- Top of a robot's base and mounting face for two table modules. Datum: middle of the front edge; x right, y back, mm.
- It lies on ledges along both sides, between lips at x ±287 that rise 12; top flush, rear end at y 525. M5 from below: x ±261, y 80, 150, 290, 360, 505.
- Cross members beneath: M5 at x ±45 and ±261, y 10, 220, 424.
- Modules centred on x ±116.5. From each centre: M4 at +31, y 40, and ±31, y 200 and 410; 4 mm dowels at -31, y 140 and 440.
- Through the deck, 11 left of each centre: a 56.4 square motor at y 488, its plug 4 proud in front, and a belt tensioner with its key, 45 wide, from y 10 to 115.
- Also through it, 31.5 left of each centre at y 102: a sensor lead, in a bush whose 11 mm collar lies under the module.
- Each table brings 110 N.
- An earth lead ends underneath.
- Glue may drip on it. Make 300 a year.

Both modules take their level and direction from this face, so it is a flat 6061-T6 plate, 563 x 525 x 12 mm, milled and anodised. Folded sheet would not hold dowels or stay flat.

Two loads of 110 N bend the plate alone by about 0.1 mm across the 522 mm between its side screws; the cross members reduce that. It weighs 8.9 kg.

Four windows go right through: 66 x 62 mm for the motors with their plugs and 112 x 54 mm for the tensioners and sensor leads. The modules' threads and dowel holes are through holes made in one jig, so both modules line up.

The 22 M5 threads from below are blind. Drilled 9.9 mm deep, they leave 2.1 mm of metal, and glue finds no hole in the top beside the modules. The earth thread is blind too, with its contact spot masked from the anodising. The rim is chamfered 0.25 mm on both faces.

The part in build123d (millimetres):

```python
"""Deck."""

from collections import namedtuple
from build123d import *

Y = Vector(0, 1, 0)
Z = Vector(0, 0, 1)
CUT = Mode.SUBTRACT
PITCH = {3: 0.5, 4: 0.7, 5: 0.8, 6: 1, 8: 1.25}  # ISO metric coarse
CORE = {3: 2.5, 4: 3.3, 5: 4.2, 6: 5, 8: 6.8}
CLEAR = {3: 3.4, 4: 4.5, 5: 5.5, 6: 6.6, 8: 9}
COUNTERBORE = {3: 6, 4: 8, 5: 10, 6: 12}
LEAD_IN = 0.4  # chamfer at the mouth of a seat
EDGE_BREAK = 0.25
COUNTERSINK = 2.24  # ISO 10642 head, in thread diameters
Holes = namedtuple("Holes", "kind size at into depth sink mouth", defaults=[0, 0])
Pocket = namedtuple("Pocket", "at into along length width radius depth through mouth", defaults=[False, 0])


def grid(xs, ys, zs):
    xs, ys, zs = (v if isinstance(v, (list, tuple)) else [v] for v in (xs, ys, zs))
    return [(x, y, z) for x in xs for y in ys for z in zs]


def pair(half, middle=0):
    return [middle - half, middle + half]


def level(points, z):
    return [(p[0], p[1], z) for p in points]


def carried(frame, points):
    return [tuple((frame * Pos(*p)).position) for p in points]


DOWEL_D = 4
BASE_L = 525
BASE_H = 112
FOOT_H = 20
DECK_Z = FOOT_H + BASE_H
TABLE_GAP = 233
TABLE_Y = {"left": 108, "right": 120}  # where the tables' middles stand
Y_FRAMES = {side: Location((x, 0, DECK_Z), (0, 0, 90)) for side, x in zip(TABLE_Y, pair(TABLE_GAP / 2))}
WEB_T = 6
Y_BELT = 11
Y_MOTOR = 488
Y_BODY_SCREWS = Holes("sunk", 4, [(40, -31, WEB_T), *grid([200, 410], pair(31), WEB_T)], -Z, WEB_T)
Y_DOWELS = Holes("reamed", DOWEL_D, grid([140, 440], 31, 0), Z, WEB_T)
DECK_W, DECK_T = 563, 12
DECK_SCREW_X, DECK_SCREW_Y, MEMBER_Y = 261, [80, 150, 290, 360, 505], [10, 220, 424]
MEMBER_W = 20
MEMBER_SCREWS = Holes("clear", 5, grid(pair(DECK_SCREW_X) + pair(45), 0, 0), Z, MEMBER_W, 7)
DECK_TAPS, DECK_DOWELS = (Holes(kind, 4, [p for frame in Y_FRAMES.values() for p in level(carried(frame, holes.at), DECK_T)], -Z, DECK_T)
                          for kind, holes in (("tapped", Y_BODY_SCREWS), ("reamed", Y_DOWELS)))
DECK_EARTH = Holes("blind", 4, [(180, 470, 0)], Z, 7.2)
DECK_CUTS = [DECK_TAPS, DECK_DOWELS, DECK_EARTH,
             Holes("blind", 5, grid(pair(DECK_SCREW_X), DECK_SCREW_Y, 0) + grid([p[0] for p in MEMBER_SCREWS.at], MEMBER_Y, 0), Z, 8.3),
             Pocket(grid(pair(TABLE_GAP / 2, -Y_BELT), 64, 0), Z, Y, 112, 54, 6.5, DECK_T, True),
             Pocket(grid(pair(TABLE_GAP / 2, -Y_BELT), Y_MOTOR - 2, 0), Z, Y, 66, 62, 6.5, DECK_T, True)]


def block(xs, ys, zs, mode=Mode.ADD):
    with Locations(tuple(sum(v) / 2 for v in (xs, ys, zs))):
        Box(*(abs(b - a) for a, b in (xs, ys, zs)), mode=mode)


def rod(d, z0, z1, mode=Mode.ADD):
    with Locations((0, 0, (z0 + z1) / 2)):
        Cylinder(d / 2, abs(z1 - z0), mode=mode)


def facing(point, way):
    """A place whose z points that way."""
    return Plane(origin=point, z_dir=way).location


def hole_d(holes):
    return CLEAR[holes.size] if holes.kind in ("clear", "sunk") else holes.size


def rounded(length, width, radius):
    if 2 * radius < width:
        RectangleRounded(length, width, radius)
    elif length > width:
        SlotOverall(length, width)
    else:
        Circle(radius)


def machine(cuts):
    """Takes holes and pockets out of the piece that is being built."""
    for cut in cuts:
        if isinstance(cut, Pocket):
            with BuildSketch(*[Plane(p, cut.along, cut.into) for p in cut.at]) as sketch:
                rounded(cut.length, cut.width, cut.radius)
            extrude(sketch.sketch, cut.depth, dir=cut.into, mode=CUT)
            if cut.mouth:
                chamfer(edges(Select.LAST).group_by(Axis((0, 0, 0), cut.into))[0], cut.mouth)
            continue
        with Locations(*[facing(p, cut.into) for p in cut.at]):
            rod(hole_d(cut), 0, cut.depth, CUT)
            if cut.kind == "blind":
                rod(CORE[cut.size], 0, cut.depth + 2 * PITCH[cut.size], CUT)
            if cut.kind == "sunk":
                head = COUNTERSINK * cut.size / 2
                Cone(head, 0, head, align=(Align.CENTER, Align.CENTER, Align.MIN), mode=CUT)
            if cut.kind == "dowel":
                with Locations((0, 0, cut.depth)):
                    Cone(cut.size / 2, 0, 0.3 * cut.size, align=(Align.CENTER, Align.CENTER, Align.MIN), mode=CUT)
            if cut.kind in ("reamed", "dowel"):
                Cone(cut.size / 2 + LEAD_IN, cut.size / 2 - LEAD_IN, 2 * LEAD_IN, align=(Align.CENTER, Align.CENTER, Align.MIN), mode=CUT)
            if cut.sink:
                rod(COUNTERBORE[cut.size], 0, cut.sink, CUT)
            if cut.mouth:
                rim = COUNTERBORE[cut.size] / 2
                Cone(rim + cut.mouth, rim - cut.mouth, 2 * cut.mouth, align=(Align.CENTER, Align.CENTER, Align.MIN), mode=CUT)


xs = pair(DECK_W / 2)
ys = (0, BASE_L)
zs = (0, DECK_T)
cuts = DECK_CUTS
corner = 0
broken = (Z, -Z)

with BuildPart() as slab:
    block(xs, ys, zs)
    if corner:
        fillet(slab.edges().filter_by(Axis.Z), corner)
    for way in broken:
        chamfer(slab.edges().group_by(Axis((0, 0, 0), way))[-1], EDGE_BREAK)
    machine(cuts)

result = slab.part
```
